A user raises a sample tube to a fixed probe by hand. This part is the handle of that lifter, and it joins the tube's rest and clip to the moving arm. The origin is the M3 thread in the end of the arm's blade; in mm, x points to the user, z up.

- Blade: 6 wide, end face at x 0, from z -13 to 6.
- Fixed column behind: a round nose that reaches x -2.5. The part slides 105 along it without touching.
- Tube rest: its back is at x 7.5, 20 wide, z -30 to -5, with M3 threads at y ±5, z -25, reached only from behind.
- Tube clip: a strip 8 high at x 7.5, centred on z 9, with an M3 screw from the front.
- Room above: up to z 51.
- Room below: down to z -41, where the lip of a drip tray stands when the lifter is right down.
- One hand moves it with up to 15 N, but may push 50 N against the end stops, off centre.
- Wiped with 70% ethanol.
- 400 needed yearly.

Everything hangs on one screw in the blade, so the part must not turn about it. The blade enters a keyway 6.1 mm wide and 1.5 mm deep in the back. With 0.1 mm of play over 19 mm of blade, it can turn about 0.3°. A push of 50 N at the edge, 16 mm off centre, gives 800 N mm, or roughly 60 N on the key's sides, which aluminium bears easily.

The keyway also lets the back run 1 mm from the column. No screw head fits in that gap, so those of the tube rest are sunk 3.2 mm.

It is milled from plate in two set-ups, one for each face. The lower part is 9 mm thick. The top 19 mm is 12 mm thick, which makes a ledge for a finger to lift by, with a shallow groove across it. The plate is 32 mm wide at the grip and tapers to 16 mm at the foot, but still backs the full width of the tube rest.

CAD program (CadQuery, mm):

```python
"""Lifter shield. The axes run as in the brief, but the brief's origin, the thread in the blade's end, lies here at (129.5, 0, 150)."""

import cadquery as cq

CLEAR = {3: 3.4, 4: 4.5}

COLUMN_X = 101
COLUMN_R = 26
KEYWAY_W, KEYWAY_DEPTH, KEYWAY_Z = 6.1, 1.5, (135, 162)  # in the shield's back, for the arm's blade
SHIELD_X, SHIELD_W, SHIELD_Z, GRIP_Z = (COLUMN_X + COLUMN_R + 1, 137, 140), 32, (110, 185), 166
GRIP_LINE = (179, 139.4)  # height and floor of a groove 2 wide
CLIP_Z = 159
CLIP_SCREW, SHIELD_SCREW = (0, CLIP_Z), (0, 150)
REST_SCREWS = [(-5, 125), (5, 125)]


def block(x0, x1, y0, y1, z0, z1):
    return cq.Workplane("XY", origin=(x0, y0, z0)).box(x1 - x0, y1 - y0, z1 - z0, centered=False)


w, (z0, z1) = SHIELD_W / 2, SHIELD_Z
back = cq.Workplane("YZ", origin=(SHIELD_X[0], 0, 0))
front = cq.Workplane("YZ", origin=(SHIELD_X[1], 0, 0))
rear = cq.Workplane(cq.Plane(origin=(SHIELD_X[0], 0, 0), xDir=(0, -1, 0), normal=(-1, 0, 0)))

shield = (
    back.polyline([(-8, z0), (8, z0), (w, z0 + 25), (w, z1), (-w, z1), (-w, z0 + 25)])
    .close()
    .extrude(SHIELD_X[2] - SHIELD_X[0])
    .edges("|X and (not <Z) and (not >Z)")
    .fillet(40)
    .faces("<Z")
    .edges("|X")
    .fillet(6)
    .faces(">Z")
    .edges("|X")
    .fillet(5)
)
shield = shield.cut(block(SHIELD_X[1], SHIELD_X[2], -w, w, z0, GRIP_Z))
shield = shield.cut(block(GRIP_LINE[1], SHIELD_X[2], -w, w, GRIP_LINE[0] - 1, GRIP_LINE[0] + 1))

keyway = (
    back.center(0, sum(KEYWAY_Z) / 2)
    .slot2D(KEYWAY_Z[1] - KEYWAY_Z[0] + KEYWAY_W, KEYWAY_W, 90)
    .extrude(KEYWAY_DEPTH)
)
shield = shield.cut(keyway)

shield = (
    shield.copyWorkplane(front)
    .pushPoints([CLIP_SCREW])
    .hole(3)
    .copyWorkplane(front)
    .pushPoints([SHIELD_SCREW])
    .cboreHole(CLEAR[3], 6, 3.2)
    .copyWorkplane(rear)
    .pushPoints(REST_SCREWS)
    .cboreHole(CLEAR[3], 6, 3.2)
)

result = shield
```
